If a robot's control fails, this part ends the turning of its column. It hangs from the turning iron ring, in a reamed 20 mm hole, 41 deep, that opens downward. Datum: the ring's lower face, on the hole's axis. At each end of travel it meets a polyurethane buffer sideways. The buffer spans 3.5 to 27.5 mm below the face, and its surface must be touched 12 mm from the hole's axis. The drive alone can press with 20 kN; a crash at full speed gives about 80 kN, once, after which the part is replaced. It may bend then but not break off. Keep clear of a reducer 14 mm from the axis on the inner side, a cast wall 17 mm away on the outer side and a step 36 mm below. Indoors, 400 a year.

Bending where it leaves the ring decides the material. The buffer's push centres about 13 mm below the face, and the hole, chamfered at its mouth, holds the shank only from 1.2 mm above the face, so 20 kN gives 284 N m. On a 20 mm section that is 362 MPa: too much for mild steel, comfortable for quenched and tempered 42CrMo4. In a crash the moment is 1,136 N m. With the whole section yielding, that asks for about 850 MPa, so the pin may bend, but it stays below the steel's breaking strength of around 1,000 MPa.

The head is 24 mm across, which puts its surface 12 mm from the axis, and clears the reducer by 2 mm. It is 22.5 mm long with a 3 mm chamfer at the tip. The step from head to shank bears on the ring and sets the depth. Its inner corner lies just where the pin bends most. Left square, it could start a crack in a crash, so it has a 1 mm radius. The ring's designer is asked for a 1.2 mm chamfer at the mouth of the hole to clear it; the step then still bears on a rim 0.8 mm wide.

The shank is 40 mm long to spread the load in the iron, and 0.04 mm under the hole's size for a film of retaining compound. Everything is turned from bar.

CAD program (CadQuery, mm):

```python
"""Stop pin."""

import cadquery as cq

PLAY = 0.04                             # off the shank's diameter
SKIRT_Z = 128.5
PEG_R = 12
PEG_Z = 106
PEG_SHANK, PEG_SHANK_L = 20, 40
PEG_FILLET = 1                          # between head and shank; a 1.2 chamfer at the hole's mouth clears it

PEG_HEAD_L = SKIRT_Z - PEG_Z
PEG_SHANK_R = (PEG_SHANK - PLAY) / 2

result = (
    cq.Workplane("XZ")
    .moveTo(0, -PEG_HEAD_L)
    .lineTo(PEG_R - 3, -PEG_HEAD_L)
    .lineTo(PEG_R, 3 - PEG_HEAD_L)
    .lineTo(PEG_R, 0)
    .lineTo(PEG_SHANK_R + PEG_FILLET, 0)
    .tangentArcPoint((PEG_SHANK_R, PEG_FILLET), relative=False)
    .lineTo(PEG_SHANK_R, PEG_SHANK_L - 2)
    .lineTo(PEG_SHANK / 2 - 0.5, PEG_SHANK_L)
    .lineTo(0, PEG_SHANK_L)
    .close()
    .revolve(360, (0, 0), (0, 1))
)
```
